- Purpose: the hinge between the lever and frame of a hand rivet tool.
- Datum: outer face of the near frame cheek, along the pin's axis.
- Frame: two cheeks of 2.28 mm sheet, 26 mm over their outsides, with 7.2 mm holes.
- Lever: two 1.9 mm walls, 20.4 mm over their outsides and central between the cheeks, also with 7.2 mm holes.
- A return spring of 7.6 mm inside diameter sits round the pin between the lever's walls.
- Load: 5.4 kN across the pin in normal work, about 7 kN at worst. The lever swings 34°.
- It is fitted from one side once lever and spring are in place, must not work out, and should come out for repair.
- Dusty, sometimes damp; 100,000 a year.

The holes call for a 7 mm shank, and bending decides the steel. Each side carries 2,700 N, with 2.6 mm between the middles of the lever wall and the cheek. That is 7.0 Nm on a 33.7 mm³ section: 210 MPa, or about 270 MPa at the worst load. Hardened 42CrMo4 carries this with a large margin and resists wear.

The pin is cold headed, its groove is rolled, and it is hardened and blackened.

A domed head, 12 mm across and 3 mm high, rests on the near cheek. On the far side, a 6 mm groove takes a standard DIN 6799 size 6 clip, which can be removed for repair. The groove starts 26.5 mm from the head, so the frame has 0.5 mm of end play and the groove lies outside the loaded length. A small chamfer helps the pin through the holes.

The model, in FreeCAD:

```python
"""Pivot pin."""

import math

import FreeCAD as App
import Part
from FreeCAD import Vector

PIVOT_HEAD_D, PIVOT_HEAD_H, PIVOT_RIM = 12, 3, 0.8
PIVOT_D = 7
PIN_CHAMFER = 0.5
CLIP_GROOVE_D = 6
CLIP_T = 0.7
CLIP_GROOVE_W, CLIP_PLAY, PIVOT_END = CLIP_T + 0.05, 0.5, 2
FRAME_W = 26
CLIP_Z = FRAME_W + CLIP_PLAY
PIVOT_L = CLIP_Z + CLIP_GROOVE_W + PIVOT_END


def pivot_blank():
    """The pivot pin as headed; the head's underside lies at z = 0."""
    rim = Vector(PIVOT_HEAD_D / 2, 0, -PIVOT_RIM)
    apex = Vector(0, 0, -PIVOT_HEAD_H)
    dome_h = PIVOT_HEAD_H - PIVOT_RIM
    dome_r = (rim.x ** 2 + dome_h ** 2) / (2 * dome_h)
    half_angle = math.atan2(dome_h, rim.x)
    dome_mid = Vector(
        dome_r * math.sin(half_angle),
        0,
        -PIVOT_HEAD_H + dome_r * (1 - math.cos(half_angle)),
    )
    outline = Part.makePolygon([
        rim,
        Vector(rim.x, 0, 0),
        Vector(PIVOT_D / 2, 0, 0),
        Vector(PIVOT_D / 2, 0, PIVOT_L - PIN_CHAMFER),
        Vector(PIVOT_D / 2 - PIN_CHAMFER, 0, PIVOT_L),
        Vector(0, 0, PIVOT_L),
        apex,
    ])
    dome = Part.Arc(apex, dome_mid, rim).toShape()
    profile = Part.Face(Part.Wire(outline.Edges + [dome]))
    return profile.revolve(Vector(0, 0, 0), Vector(0, 0, 1), 360)


clip_groove = Part.makeCylinder(PIVOT_D, CLIP_GROOVE_W, Vector(0, 0, CLIP_Z)).cut(
    Part.makeCylinder(CLIP_GROOVE_D / 2, CLIP_GROOVE_W, Vector(0, 0, CLIP_Z))
)

result = pivot_blank().cut(clip_groove)
Part.show(result)
```
